A lifting arm's forearm hangs from this part and swings on it by hand. Heights are from the elbow's datum plane, upward positive.

- Tapered roller bearings, bore 60 mm, width 23 mm, at -61 to -38 and 12 to 35 mm. An M60 × 2 locknut, 15 mm wide, sits above them.
- A loose ring between -74 and -61 mm carries the shaft seal and supports the lower bearing. It leaves room for a 4 mm corner radius.
- A brake disc, bore 80.4 mm, rests at -84 mm. It has eight M6 screws on a 98 mm circle. It brings 316 N m when braking and about 1100 N m when the loaded arm runs into its end stop at 0.5 m/s.
- The forearm's plate meets it at -141 mm: 60 mm bore, eight M12 threads on a 144 mm circle.
- Bending 4 kN m.
- 40 pieces a year.

The highest stress is just below the lower bearing. A solid 60 mm section under 4 kN m sees 189 MPa, and the diameter steps up right there. I use tempered 42CrMo4, turned from bar, and give that corner the full 4 mm radius. The loose ring bridges it.

Below the shoulder come an 80 mm pilot for the disc and a 112 mm collar for its screws. The bottom flange is 185 mm across and 21 mm thick, with eight clearance holes and a 60 mm spigot that centres the forearm.

The disc's torque shouldn't rely on M6 screws in clearance holes. Four 6 mm dowels on the same circle carry 1100 / (4 × 0.049) = 5.6 kN each. That is 5600 / 28.3 = 198 MPa in shear, at which the soft ISO 2338 pins now fitted can yield. Hardened ISO 8734 pins of the same size must replace them. Their holes are reamed together with the disc.

Both bearing seats are ground in one pass, 0.02 mm under size, so the nut can slide the bearings to their preload.

The part in FreeCAD (millimetres):

```python
"""Elbow spindle."""

import FreeCAD as App
import Part
from FreeCAD import Vector
from math import cos, radians, sin, sqrt, tan

PITCH = {4: 0.7, 5: 0.8, 6: 1, 8: 1.25, 10: 1.5, 12: 1.75, 16: 2, 20: 2.5}
CLEAR = {4: 4.5, 5: 5.5, 6: 6.6, 8: 9, 10: 11, 12: 13.5, 16: 17.5, 20: 22}
CORE = {4: 3.3, 5: 4.2, 6: 5, 8: 6.8, 10: 8.5, 12: 10.2, 16: 14, 20: 17.5}
DRILL_POINT = 140
PLAY = 0.05
SLIDING = 0.02
ELBOW_JOURNAL = 60 - SLIDING
PIN_D = 6
PIN_DEPTH = 13
PINS = 4
ELBOW_DISC_Z = -84
ELBOW_DISC_PCD = 98
ELBOW_FLANGE_D, ELBOW_FLANGE_T, ELBOW_FLANGE_Z, ELBOW_PCD, ELBOW_SCREWS, ELBOW_SPIGOT = 185, 21, -141, 144, 8, 60
ELBOW_THREAD, ELBOW_COLLAR, ELBOW_PILOT, ELBOW_SHOULDER, ELBOW_BLEND = (36, 51), 112, 80, -74, 4  # M60 x 2
EDGE = 1.5
DOWN = Vector(0, 0, -1)


def polar(r, angle):
    return r * cos(radians(angle)), r * sin(radians(angle))


def circle(pcd, count, z, start=0):
    """Places on a bolt circle."""
    return [Vector(*polar(pcd / 2, start + 360 * k / count), z) for k in range(count)]


def pin_places(pcd, z):
    """Dowels between the screws of a disc."""
    return circle(pcd, PINS, z, 22.5)


def drilled(place, d, depth):
    return Part.makeCylinder(d / 2, depth, place, DOWN)


def pointed(place, d, depth, angle=DRILL_POINT):
    """A blind hole that ends in the drill's point."""
    point = d / 2 / tan(radians(angle / 2))
    tip = Part.makeCone(d / 2, 0, point, place + DOWN * depth, DOWN)
    return drilled(place, d, depth).fuse(tip)


def tapped(place, m, depth):
    """A blind thread; its core hole runs two pitches deeper."""
    return drilled(place, m, depth).fuse(pointed(place, CORE[m], depth + 2 * PITCH[m]))


def half_section():
    """The face that the spindle is revolved from."""
    start = ELBOW_FLANGE_Z - 6
    flange_top = ELBOW_FLANGE_Z + ELBOW_FLANGE_T
    spigot = (ELBOW_SPIGOT - PLAY) / 2
    flange = ELBOW_FLANGE_D / 2
    collar = ELBOW_COLLAR / 2
    pilot = ELBOW_PILOT / 2
    journal = ELBOW_JOURNAL / 2
    groove, thread = 57 / 2, 60 / 2
    thread_start, end = ELBOW_THREAD

    lower = [
        (0, start),
        (spigot - EDGE, start),
        (spigot, start + EDGE),
        (spigot, ELBOW_FLANGE_Z),
        (flange - EDGE, ELBOW_FLANGE_Z),
        (flange, ELBOW_FLANGE_Z + EDGE),
        (flange, flange_top - EDGE),
        (flange - EDGE, flange_top),
        (collar, flange_top),
        (collar, ELBOW_DISC_Z - EDGE),
        (collar - EDGE, ELBOW_DISC_Z),
        (pilot, ELBOW_DISC_Z),
        (pilot, ELBOW_SHOULDER - EDGE),
        (pilot - EDGE, ELBOW_SHOULDER),
        (journal + ELBOW_BLEND, ELBOW_SHOULDER),
    ]
    upper = [
        (journal, ELBOW_SHOULDER + ELBOW_BLEND),
        (journal, 31),
        (groove, 31),
        (groove, thread_start),
        (thread, thread_start),
        (thread, end - EDGE),
        (thread - EDGE, end),
        (0, end),
        (0, start),
    ]
    lower = [Vector(r, 0, z) for r, z in lower]
    upper = [Vector(r, 0, z) for r, z in upper]
    sag = ELBOW_BLEND * (1 - 1 / sqrt(2))
    blend = Part.Arc(lower[-1], Vector(journal + sag, 0, ELBOW_SHOULDER + sag), upper[0]).toShape()
    return Part.Face(Part.Wire([*Part.makePolygon(lower).Edges, blend, *Part.makePolygon(upper).Edges]))


part = half_section().revolve(Vector(0, 0, 0), Vector(0, 0, 1), 360)

holes = [drilled(p, CLEAR[12], ELBOW_FLANGE_T)
         for p in circle(ELBOW_PCD, ELBOW_SCREWS, ELBOW_FLANGE_Z + ELBOW_FLANGE_T, start=22.5)]
holes += [tapped(p, 6, 12) for p in circle(ELBOW_DISC_PCD, 8, ELBOW_DISC_Z)]
holes += [pointed(p, PIN_D, PIN_DEPTH, 118) for p in pin_places(ELBOW_DISC_PCD, ELBOW_DISC_Z)]

result = part.cut(holes).removeSplitter()
Part.show(result)
```
